The load end of a push rod: it passes 10 kN of thrust from a 40 mm steel tube to a 16 mm pin. Use the shoulder that faces the tube as datum.

**Upward.** The pin's centre is at 34 mm. The customer's fork takes an eye 25 mm wide and needs that width from 11 mm up. The pin runs in a wrapped bush, 18 mm outside and 25 long.

**Downward.** A 2 mm sensor arm lies under the shoulder and must turn with the eye. It points square to the pin. Its hole is 33.4 mm across with two flats 30.6 mm apart, parallel to the pin, and it is put on from below. Next comes a shim, about 0.5 mm, that lines the eye up when tight, and then the tube. The tube's M33 x 1.5 thread runs from 10 to 24.5 mm, and an M4 set screw comes in at 6 mm, reaching to 15 mm from the axis.

Indoors. 600 a year.

Thrust passes from the shoulder into the tube, so the threaded shank only holds the eye in place. C45 bar is turned to 40 mm, the tube's own diameter, and the part is zinc plated.

Two flats milled 25 mm apart start above an 11 mm round foot. The pin bears at 10,000 / (16 x 25) = 25 MPa. The eye ends at 51 mm, which leaves 8 mm of steel over the bush, and its top edge is rounded by 6 mm.

The shank is 22 mm long, with a 33 mm pilot for arm and shim, a 30 mm neck for the set screw, and then the thread. Two flats 30.4 mm apart run along its whole length, so the arm slides on past the thread and is keyed under the shoulder. They take about a quarter of the thread's circumference, which is acceptable because the load pushes. Tumbling breaks the milled edges.

CAD program (OpenSCAD, mm):

```openscad
// Rod eye. The edges of its flats are broken by tumbling.

$fn = 96;

ROD_D = 40;
ROD_BORE = 30;
ROD_THREAD = 33;
EYE_BUSH = [16, 18];  // ISO 3547 wrapped bushes
EYE_FLATS = 25;
SHANK_FLATS = 30.4;  // they key the sensor arm to the eye
EYE_FOOT = 11;
EYE_PIN_H = 34;
EYE_H = 51;
EYE_ROUND = 6;
EYE_SHANK = 22;
eps = 0.01;

// Two flats from the shoulder to the end, and the seat of the bush across them.
module cut_eye(shoulder, width, pin) {
    for (side = [-1, 1])
        translate([0, side * (width + ROD_D) / 2, shoulder + EYE_H / 2])
            cube([2 * ROD_D, ROD_D, EYE_H], center = true);
    translate([0, 0, pin]) rotate([90, 0, 0]) {
        cylinder(d = EYE_BUSH[1], h = width + 2 * eps, center = true);
        translate([0, 0, width / 2 - 0.5])
            cylinder(d1 = EYE_BUSH[1], d2 = EYE_BUSH[1] + 1 + 2 * eps, h = 0.5 + eps);
    }
}

module eye_outside() {
    rotate_extrude()
        polygon(concat(
            [
                [0, -EYE_SHANK],
                [ROD_THREAD / 2 - 1.2, -EYE_SHANK],
                [ROD_THREAD / 2, -EYE_SHANK + 1.2],
                [ROD_THREAD / 2, -10.5],
                [ROD_BORE / 2, -9],
                [ROD_BORE / 2, -3],
                [ROD_THREAD / 2 - 0.5, -3],
                [ROD_THREAD / 2, -2.5],
                [ROD_THREAD / 2, 0],
                [ROD_D / 2 - 0.3, 0],
                [ROD_D / 2, 0.3]
            ],
            [for (i = [0 : 24]) let (a = i * 90 / 24)
                [ROD_D / 2 - EYE_ROUND + EYE_ROUND * cos(a),
                 EYE_H - EYE_ROUND + EYE_ROUND * sin(a)]],
            [[0, EYE_H]]
        ));
}

module eye() {
    difference() {
        eye_outside();
        cut_eye(EYE_FOOT, EYE_FLATS, EYE_PIN_H);
        for (side = [-1, 1])
            translate([side * (SHANK_FLATS + ROD_D) / 2 - ROD_D / 2, -ROD_D / 2, -EYE_SHANK - eps])
                cube([ROD_D, ROD_D, EYE_SHANK + eps]);
    }
}

eye();
```
